A servo in the camera neck's base swings the neck through a side rail that stands off from it. Design the piece that bridges the gap and carries the torque.

Measure from the outer face of the servo's horn. The horn is 21 mm across and 3.7 mm thick, with four M2.5 threads on a 15 mm circle. The base's side wall lies 4 mm behind that face and must not be touched. The rail's inner face is 22 mm in front of it, parallel. Four M2.5 × 30 screws come through the rail, which is 5 mm thick under their heads, and should reach the horn.

The servo gives 4.1 N m at stall, in both directions, through 50 degrees of swing. The piece is in plain view. 20 a year.

Everything here is round and on one axis, so I turn the hub from 6061-T6 and black-anodise it, as it shows.

It is 32 mm across and fills the 22 mm to the rail. A rim reaches 3 mm further back over the horn, in a recess of 21.1 mm, which centres the hub and leaves the screws only to clamp. The rim ends 1 mm short of the base's wall and is 5.5 mm thick.

Four 2.9 mm holes run right through on the 15 mm circle, so one set of screws clamps rail, hub and horn together. They pass 5 + 22 = 27 mm and have 3 mm left for the horn's threads.

With 1 kN in each screw, friction holds 4 × 1,000 × 0.15 × 0.0075 = 4.5 N m, above the servo's 4.1. The outer edges are chamfered, 1.5 mm at the rail.

The model, in CadQuery:

```python
"""Neck hub."""

import cadquery as cq

NECK = dict(half=56, gap=2)
NECK_BASE = dict(half=32, hub=32)
SERVO = dict(horn=21, horn_t=4, circle=15)
CLEAR = {2.5: 2.9}

RAIL_X = NECK["half"] + NECK["gap"]
HUB_LENGTH = RAIL_X - (NECK_BASE["half"] + SERVO["horn_t"])


def neck_hub():
    """Its recess centres it on the servo's horn."""
    r, horn, rim = NECK_BASE["hub"] / 2, SERVO["horn"] / 2 + 0.05, 1 - SERVO["horn_t"]
    hub = (
        cq.Workplane("XY", origin=(0, 0, rim))
        .circle(r)
        .extrude(HUB_LENGTH - rim)
        .faces(">Z").chamfer(1.5)
        .faces("<Z").chamfer(0.5)
        .faces("<Z").workplane().hole(2 * horn, -rim)
    )
    hub = hub.faces("<Z").edges(cq.selectors.RadiusNthSelector(0)).chamfer(0.3)
    return (
        hub.faces(">Z").workplane()
        .polarArray(SERVO["circle"] / 2, 45, 360, 4)
        .hole(CLEAR[2.5])
    )


result = neck_hub()
```
